Two such blades make one anticlockwise rotor on a 45 g quadcopter that folds into a pocket. Each hinges freely on an upright 2.8 mm boss, 4.7 mm from the rotor's axis, between two flat cheeks 2.65 mm apart. With z from the lower cheek, the blade must stay between the arm at z -2.4 and the lid's edge at z 5.7 when it is swung back along the arm, where a 7 mm post stands 36 mm from the rotor's axis. The post is as near when the arm is open, and the spinning tips must clear it too. A blade lifts 5.6 g at 13,000 rpm and up to 9.5 g at 16,800 rpm, and should have as much length as the craft allows, folded and in flight. It often hits furniture. The two rotors of this hand on each craft make 400,000 blades a year.

Long blades save power, but the post limits them in flight: its face is 32.5 mm from the rotor's axis, and the tips spin past it. I make the blade just under 27 mm from hinge to tip, which gives a 63 mm rotor and leaves 0.9 mm at the post. Folded, with the hub across the arm, the tips stay over 5 mm from it.

PA6 bends in a crash where a stiffer plastic would snap. Moulding gives the twist directly. The pitch falls from about 17° near the root to 8° at the tip, because the tip moves faster. The chord is greatest near the root, at almost 9 mm, and the section is cambered and thins toward 0.4 mm edges.

At full speed the blade pulls on its hinge with about 0.16 g x 17 mm x (1,760 rad/s)² = 8 N. The eye, 4.5 mm across with a 2.95 mm bore, has 3.9 mm² to carry it, so about 2 MPa. It has 0.08 mm of play at each cheek and swings straight by itself.

The model, in CadQuery:

```python
"""Blade A."""

import math
import cadquery as cq

WALL = 1
DRAFT = 1
PIN_DRAFT = 0.6
Z_HUB = 15.4
Z_CHEEK = 19.05
EYE_D = 4.5
EYE_BORE = 2.95
EYE_PLAY = 0.08
Z_SET = 17.7
BLADE_PLAN = [(0.3, 1.95), (2.4, 2.4), (25.7, 1.3), (26.7, -5.2), (7.1, -6.5), (1.6, -2.1), (0.3, -1.95)]  # from the hinge; the leading edge is at +y
BLADE_ROWS = [(0, 2.9, 18.3, -7.3, 15.8, 1.1), (7, 2.5, 18.5, -6.8, 15.6, 0.85), (17, 2, 18.6, -6.1, 16.5, 0.75), (27, 1.5, 18.8, -5.4, 17.8, 0.7)]  # x, leading y and z, trailing y and z, thickness
BLADE_EDGE, BLADE_CAMBER = 0.4, 0.45


def turned(points):
    """A solid of revolution about z from a profile of (radius, height) points."""
    return cq.Workplane("XZ").polyline(points).close().revolve(360, (0, 0, 0), (0, 1, 0))


def lean(height, draft=DRAFT):
    return height * math.tan(math.radians(draft))


def blade_section(row):
    x, lead_y, lead_z, trail_y, trail_z, thick = row
    y, z, edge = (lead_y + trail_y) / 2, (lead_z + trail_z) / 2 + BLADE_CAMBER, BLADE_EDGE / 2
    return (
        cq.Workplane("YZ", origin=(x, 0, 0))
        .moveTo(lead_y, lead_z - edge)
        .lineTo(lead_y, lead_z + edge)
        .threePointArc((y, z + thick / 2), (trail_y, trail_z + edge))
        .lineTo(trail_y, trail_z - edge)
        .threePointArc((y, z - thick / 2), (lead_y, lead_z - edge))
        .close()
        .val()
    )


def make_blade_a():
    """Turns anticlockwise from above. The z axis is its hinge, and the lower cheek's face lies at z = 16.4."""
    low, high, bore = Z_HUB + WALL + EYE_PLAY, Z_CHEEK - EYE_PLAY, EYE_BORE / 2
    plan = (
        cq.Sketch()
        .polygon([*BLADE_PLAN, BLADE_PLAN[0]][::-1])
        .vertices(cq.selectors.NearestToPointSelector((25.7, 1.3, 0)))
        .fillet(4)
        .reset()
        .vertices(cq.selectors.NearestToPointSelector((26.7, -5.2, 0)))
        .fillet(1)
        .reset()
    )
    trim = cq.Workplane("XY", origin=(0, 0, Z_HUB)).placeSketch(plan).extrude(5, taper=PIN_DRAFT)
    eye = turned([(0, low), (EYE_D / 2 - lean(Z_SET - low), low), (EYE_D / 2, Z_SET), (EYE_D / 2 - lean(high - Z_SET), high), (0, high)])
    eye_bore = turned([(0, low), (bore + 0.15, low), (bore + 0.02, low + 0.2), (bore, high), (0, high)])
    blade = cq.Workplane(obj=cq.Solid.makeLoft([blade_section(row) for row in BLADE_ROWS]))
    return blade.intersect(trim).union(eye).cut(eye_bore)


result = make_blade_a()
```
